On each side of a robot's console there is a slot where a hand steadies itself while the other works the screen. The slot needs a soft, closed lining that fingertips can feel and hold.

The wall is polyethylene, 5 mm thick. It is flat, except along the slot's lowest 7 mm, where it turns away in a corner of 32 mm radius. The slot is 15 mm wide and 118 mm long with 6 mm corner radii, and its outer surface is the datum. The lining has to lie flush with that surface, because clothes and cables brush past. Nobody can reach the back of the wall once the console is closed, so it goes in from outside by hand and must stay when a finger hooks it with about 20 N.

Splash water, disinfectant. Two per machine, 2,000 a year.

With no access from behind and no rim allowed outside, the lining has to hold inside the thickness of the wall. I make it a shallow cup in TPE with a barb all round: between 2.6 and 3.9 mm deep it stands up to 0.6 mm proud of the slot. TPE is softer than polyethylene, so the barb doesn't bite into the wall: it is squeezed, and holds by friction. Below the barb the cup narrows, which leads it in under thumb pressure. Whether it resists a 20 N pull has to be tested.

The cup is 6 mm deep with a 2 mm floor, so fingertips find a trough 4 mm deep and about 11 mm wide. The closed floor keeps splashes out.

A rim 2 mm thick sits in a step round the slot's mouth and stops the cup at flush. In a straight slot, the thumb pressure that seats it, or a hand that leans on it, could push it on into the console.

It is injection moulded and parted at the underside of the rim, the widest line. The tool needs no slides: the soft barb is stripped out of its 0.6 mm undercut. The front face is slightly smaller than the step and lies flush with the wall.

I ask two things of the console's designer: a step 2 mm wide and 2 mm deep all round the slot's mouth, and the slot 10 mm further up the wall. In the brief's place its lower end lies where the wall turns away. There the face of a cup without a rim would stand 0.75 mm proud, and of this one 1.2 mm, which the brief rules out. With the slot 10 mm higher, the whole step lies on the flat, with 1 mm to spare.

CAD program (CadQuery, mm):

```python
"""Grip."""

import cadquery as cq

GRIP = (15, 118, 6)
GRIP_DEEP = 6
BARB_Z, BARB_PROUD = 2.6, 0.6
STEP_WIDE, STEP_DEEP = 2, 2  # the step round the slot's mouth, in which the rim sits


def outline(z, grow=0):
    """The grip's rounded outline at height z, moved outward by grow."""
    wide, high, radius = GRIP
    return (
        cq.Sketch()
        .rect(wide + 2 * grow, high + 2 * grow)
        .vertices()
        .fillet(radius + grow)
        .moved(cq.Location(cq.Vector(0, 0, z)))
    )


def taper(*sections):
    """A ruled body through outlines, each given as (z, grow)."""
    return cq.Workplane("XY").placeSketch(*(outline(z, grow) for z, grow in sections)).loft(ruled=True)


# a barb all round presses on the wall, and a sunk rim stops it at flush
cup = taper(
    (0, -0.1),
    (0.6 - BARB_Z, 0),
    (-BARB_Z, BARB_PROUD),
    (-BARB_Z - 1.3, BARB_PROUD - 0.03),
    (-BARB_Z - 2.4, -0.05),
    (-GRIP_DEEP, -0.2),
)
rim = taper((0, STEP_WIDE - 0.2), (-STEP_DEEP, STEP_WIDE - 0.1))
hollow = taper((1, -1.8), (2 - GRIP_DEEP, -2.4))

result = cup.union(rim).cut(hollow)
```
